In a palletizing robot, a piece beside the lower arm keeps the load level. It joins a pin on the turret to a pin on the elbow plate and carries the harness on its outer side.

Neighbours, from the lower pin's axis and the face it stands on:
- Two parallel 40 mm pins, 1,220 mm apart, exactly the lower arm's length. Both faces lie at z 0.
- On each pin a pair of taper roller bearings, 68 mm outside, with a lip seal that runs on a 50 mm ring, fills z 8 to 58 mm.
- A cap, 96 mm across, closes each eye at z 60 mm and holds the bearings in, with four M5 screws on an 82 mm circle.
- A 25 mm cable bundle runs along the outer side, held by M6 clamps, with a cover over it.
- 535 mm up, a motor housing comes within 31 mm of the centre line. Its wider shoulder reaches under the link, up to z 14 mm.

Load: the payload's 463 N m on a 550 mm lever, at worst 18° from the link's line, pushing or pulling. Dust all round; the eyes need regreasing. Build 400 a year.

The payload's worst push is 463 / (0.55 x sin 18°) = 2.7 kN, which is little for any metal. What counts is the length: an error in the 1,220 mm tilts the load. So both eyes are bored in one set-up.

I sand-cast the link in ductile iron, which forms the two deep eyes, the bar and the clamp posts in one piece. The bar is 56 mm deep, 28 mm each side of the centre line, so it passes the motor housing with 3 mm to spare. It is 36 mm thick, from z 15 to 51 mm, and so clears the housing's shoulder by only 1 mm. A sand casting can stray by as much, so each link's back is gauged there from the faced eyes, and ground back to z 15 mm where it stands proud. A channel 36 mm wide and 18 mm deep in its back saves iron. It would buckle only at about 138 kN.

Each eye is faced at z 6 and z 60, and has a bearing bore, a seal seat, four M5 cap threads and a grease port. Three posts with M6 threads, about 310 mm apart, rise level with the eyes' outer faces and carry clamps and cover.

The model, in build123d:

```python
"""Rear link.

X runs from the lower pin's axis to the upper one's. Z runs outward from the lower arm's middle plane, so the brief's z 0 lies at z 293 here.
"""

import functools
import math
from types import SimpleNamespace as Sizes
from build123d import *

def polar(radius, angle):
    return radius * math.cos(math.radians(angle)), radius * math.sin(math.radians(angle))


def circle_of(diameter, count, start=0.0):
    return [polar(diameter / 2, start + 360 * k / count) for k in range(count)]


LOWER_ARM = 1220
DRAFT, STOCK, LEAD_IN = 1.5, 3, 1  # castings: draft angle, machining stock, chamfer at each seat
EDGE_BREAK = 0.4
PITCH = {3: 0.5, 4: 0.7, 5: 0.8, 6: 1, 8: 1.25, 10: 1.5, 12: 1.75, 16: 2, 20: 2.5}
TAP_DRILL = {3: 2.5, 4: 3.3, 5: 4.2, 6: 5, 8: 6.8, 10: 8.5, 12: 10.2, 16: 14, 20: 17.5}
TIGHT = 0.04
SEAL_LIP, SEAL_GAP = 2, 3  # every lip seal is pressed home on a shoulder: its least thickness, and its play round the shaft
PIVOT_GAP = 6  # between two links
SHIM = 0.5  # under the caps of the robot's forks; this link has none, and the ground spacers between its bearings set the preload


def pivot(**given):
    """Two taper roller bearings and a lip seal. Heights are from the face of the link that holds the pin or shaft."""
    p = Sizes(**given)
    p.throat = p.ring + SEAL_GAP
    p.cone = PIVOT_GAP + SEAL_LIP + p.seal_width + LEAD_IN  # back of the first cone, and the seal ring's length
    p.middle = p.cone + p.width  # back of the first cup
    p.shoulder = p.middle - p.cup
    p.end = p.middle + p.spacer + p.width  # back of the second cone
    p.top = p.end + 2  # cap face of an eye with both bearings
    p.spigot = p.top - p.end + p.width - p.cup
    p.ear = p.middle + p.spigot - SHIM  # cap face of a fork's ear with one bearing
    p.cap_holes = circle_of(p.cap_circle, p.cap_screws, 180 / p.cap_screws)
    return p


SMALL = pivot(name="32008", bore=40, outside=68, width=19, cup=14.5, spacer=4, small_face=46, cup_back=61, cage=65, cage_room=4, grams=270, ring=50, seal=62, seal_width=7,
              cap=96, cap_circle=82, cap_screws=4, cap_screw=5, boss=60, socket=30, host=58, draw_screw=(12, 100), sink=21)
GREASED = Sizes(rear=(-90, 63), front=(-90, 57), rod=(170, 76), tail=(60, 73.5), horn=(150, 62), plate=(-135, 125), elbow=(0, 105), wrist=(90, 74))
REAR_LINK_Z = 293
REAR_LINK = Sizes(depth=56, half=18, clips=(330, 640, 950))
TOOLING = Sizes(d=6.6, turret=[(40, -240), (120, -255), (-22, 225), (46, 225), (300, 140), (470, 100), (465, -150)],
                table=[(170, 125), (182, 150), (245, 234), (275, 236), (545, 215), (520, 232), (172, -130), (195, -162), *[(x, z) for x in (665, 695, 725) for z in (-35, 35)]],
                crank=[(-158, 0), (0, 158), (0, -158), (250, -50), (400, -55)], arm=[*[polar(157, a) for a in (100, 180, 260)], (1085, -35), (1085, 65)],
                rod=[(150, -178), (400, -185), (700, -185), (1000, -135)], forearm=[(-1190, -40), (-700, 55), (-120, 125), (110, 125), (330, 145)],
                plate=[(-370, 165), (-170, 70), (190, 85), (360, 185)], rear=[(x, 0) for x in (150, 480, 800, 1070)], front=[(x, 0) for x in (130, 480, 820, 1160)],
                wrist=[(-125, 45), (-235, 14), (-320, 14), (-448, 160)])
LINK_CLIP_Y = -14
FLIP = Rot(180, 0, 0)


def at(x=0.0, y=0.0, z=0.0, turn=0.0):
    return Pos(x, y, z) * Rot(0, 0, turn)


def spots(points, z=0.0, frame=Location(), flip=False):
    return [frame * at(x, y, z) * (FLIP if flip else Location()) for x, y in points]


def belt(wheels, inset=0.0):
    """The face inside a belt that runs anticlockwise round circles (x, y, radius)."""
    wheels = [(Vector(x, y), radius - inset) for x, y, radius in wheels]
    if len(wheels) == 1:
        return Face(Wire.make_circle(wheels[0][1], Plane(wheels[0][0])))
    spans = []
    for (a, p), (b, q) in zip(wheels, wheels[1:] + wheels[:1]):
        heading = math.atan2((b - a).Y, (b - a).X) + math.asin((p - q) / (b - a).length)
        out = Vector(math.sin(heading), -math.cos(heading))
        spans.append((a + out * p, b + out * q))
    edges = []
    for (start, end), (following, _) in zip(spans, spans[1:] + spans[:1]):
        edges += [Edge.make_line(start, end), Edge.make_tangent_arc(end, end - start, following)]
    face = Face(Wire(edges))
    return face if face.normal_at().Z > 0 else -face


def slab(wheels, parting, *ends, edge=0.0):
    """A cast body, widest at the parting, that tapers to each of its ends and has rounded edges there."""
    halves = []
    for end in ends:
        half = Solid.extrude_taper(belt(wheels), (0, 0, abs(end - parting)), DRAFT)
        if edge:
            half = half.fillet(edge, half.faces().sort_by(Axis.Z)[-1].edges())
        halves.append((half if end > parting else half.mirror(Plane.XY)).translate((0, 0, parting)))
    return halves[0].fuse(*halves[1:]) if halves[1:] else halves[0]


def boss(x, y, radius, parting, *ends, edge=0.0):
    return slab([(x, y, radius)], parting, *ends, edge=edge)


def blend(casting, radius, which=Select.NEW):
    """Foundry fillets in the hollow corners that the last feature made, or in all."""
    part, sides, hollow = casting.part, {}, []
    middles = [edge @ 0.5 for edge in casting.edges(which)]
    for face in part.faces():
        for edge in face.edges():
            sides.setdefault(edge, []).append(face)
    for edge, faces in sides.items():
        if len(faces) == 2 and edge @ 0.5 in middles:
            a, b = (face.normal_at(edge @ 0.5) for face in faces)
            hollow += [edge] * (a.dot(b) < 0.9 and part.is_inside(edge @ 0.5 + (a - b).normalized() * 0.2))
    fillet(hollow, radius)


def lands(part, place):
    """The flat faces that lie at a place, with its Z out of them."""
    plane = Plane(place)
    return [face for face in part.faces().filter_by(GeomType.PLANE)
            if face.normal_at().dot(plane.z_dir) > 0.9999 and abs(plane.to_local_coords(face.center()).Z) < 0.01]


def rim_at(part, place):
    """The outline of the round boss that is faced at a place."""
    return min((face.outer_wire() for face in lands(part, place)), key=lambda wire: (wire.bounding_box().center() - place.position).length)


def break_rims(piece, places):
    for place in places:
        rim, c = rim_at(piece.part, place).edge(), EDGE_BREAK
        corners = (rim.radius - 2 * c, 0, c), (rim.radius + c, 0, c), (rim.radius + c, 0, -2 * c)
        add(Plane(rim.arc_center, z_dir=Plane(place).z_dir) * Solid.revolve(Face(Wire.make_polygon(corners)), 360, Axis.Z), mode=Mode.SUBTRACT)


def window(wheels, parting, reach):
    """Cuts a cast opening, narrowest at the parting."""
    grown = [(x, y, radius + reach * math.tan(math.radians(DRAFT))) for x, y, radius in wheels]
    add([slab(grown, parting + way * reach, parting) for way in (1, -1)], mode=Mode.SUBTRACT)


def cut_round(places, *corners):
    """Cuts a stepped hole (diameter, depth) down from each place."""
    outline = [(0, 0, -corners[0][1]), *[(d / 2, 0, -depth) for d, depth in corners if d], (0, 0, -corners[-1][1])]
    with Locations(*places):
        add(Solid.revolve(Face(Wire.make_polygon(outline)), 360, Axis.Z), mode=Mode.SUBTRACT)


def faced(places, d):
    cut_round(places, (d, -2 * STOCK), (d, 0))


def tapped(places, d, depth):
    """A blind thread, with the tap drill three pitches deeper."""
    cut_round(places, (d, 0), (d, depth), (TAP_DRILL[d], depth), (TAP_DRILL[d], depth + 3 * PITCH[d]))


def bored(place, *steps):
    """A seat with a lead-in; each step is a diameter and the depth at which it ends, and a third number gives it a lead-in of its own."""
    corners, depth = [], 0
    for d, end, *lead in ((*steps[0], LEAD_IN), *steps[1:]):
        corners += [*([(d + 2 * lead[0], depth), (d, depth + lead[0])] if lead else [(d, depth)]), (d, end)]
        depth = end
    cut_round([place], *corners)


def radial(heading, radius, z=0.0):
    """A place on a round face, with its Z outward."""
    return at(z=z, turn=heading) * at(radius) * Rot(0, 90, 0)


def port(place, thread, depth):
    """A grease way with a thread of 1 mm pitch at its mouth."""
    cut_round([place], (thread, -1), (thread, 11), (thread - 1, 11), (thread - 1, depth), (0, depth + 0.3 * (thread - 1)))


def nipple_place(place, p, spot, ear=False):
    """Grease enters an eye through the outer spacer, and an ear between seal and bearing."""
    return place * radial(*spot, p.cone + 3 if ear else p.middle + p.spacer / 2)


def seal_steps(p, face):
    return (p.cage, face - p.cone), (p.seal, face - PIVOT_GAP - SEAL_LIP, LEAD_IN), (p.throat, face)


def eye_faces(place, p):
    """The cap's face and the back of an eye."""
    return [place * at(z=p.top), place * at(z=PIVOT_GAP) * FLIP]


def bearing_seat(place, p, nipple):
    """Both faces, cup seat, seal seat, cap screws and grease way of an eye; place lies on the other link's face."""
    faced(eye_faces(place, p), 2 * p.boss)
    bored(place * at(z=p.top), (p.outside - TIGHT, p.top - p.shoulder), *seal_steps(p, p.top))
    tapped(spots(p.cap_holes, p.top, place), p.cap_screw, 13)
    port(nipple_place(place, p, nipple), 6, nipple[1] - p.cage / 2 + 1)


def tooling_holes(places):
    cut_round(places, (TOOLING.d, -400), (TOOLING.d, 400))


def cored(x, y, finished, parting, reach):
    """The cast hole under a bore."""
    window([(x, y, finished / 2 - STOCK - reach * math.tan(math.radians(DRAFT)))], parting, reach)


def eye(x, y, p, face, parting):
    """The cast boss of a bearing eye that stands on another link's face."""
    add(boss(x, y, p.boss - 3, parting, face + p.top + STOCK, face + PIVOT_GAP - STOCK))
    cored(x, y, p.throat, parting, p.top)


REAR_PARTING = REAR_LINK_Z + (PIVOT_GAP + SMALL.top) / 2
REAR_LINK_EYES = [at(x, 0, REAR_LINK_Z) for x in (0, LOWER_ARM)]


def link_outline(length, depth, first, second):
    """A slender bar that swells into an eye at each end."""
    sweep, neck = 300, 165
    flank = depth / 2 + sweep
    return [(0, 0, first), (neck, -flank, -sweep), (length - neck, -flank, -sweep), (length, 0, second), (length - neck, flank, -sweep), (neck, flank, -sweep)]


@functools.cache
def cast_rear_link():
    z, k = REAR_PARTING, REAR_LINK
    with BuildPart() as link:
        add(slab(link_outline(LOWER_ARM, k.depth, SMALL.boss + 3, SMALL.boss + 3), z, z + k.half, z - k.half, edge=4))
        add(slab([(100, 0, 18), (LOWER_ARM - 100, 0, 18)], z - k.half - 1, z, edge=7), mode=Mode.SUBTRACT)  # channel in the back
        fillet(lands(link.part, at(z=z - k.half) * FLIP)[0].inner_wires()[0].edges(), 3)
        add([boss(x, LINK_CLIP_Y, 11, z + k.half - 2, REAR_LINK_Z + SMALL.top + STOCK) for x in k.clips])
        for x in (0, LOWER_ARM):
            eye(x, 0, SMALL, REAR_LINK_Z, z)
        blend(link, 5, Select.ALL)
    return link.part


pads = [at(x, LINK_CLIP_Y, REAR_LINK_Z + SMALL.top) for x in REAR_LINK.clips]
with BuildPart() as link:
    add(cast_rear_link())
    tooling_holes(spots(TOOLING.rear))
    for place in REAR_LINK_EYES:
        bearing_seat(place, SMALL, GREASED.rear)
    faced(pads, 26)
    break_rims(link, pads + [face for place in REAR_LINK_EYES for face in eye_faces(place, SMALL)])
    tapped(pads, 6, 12)

result = link.part
```
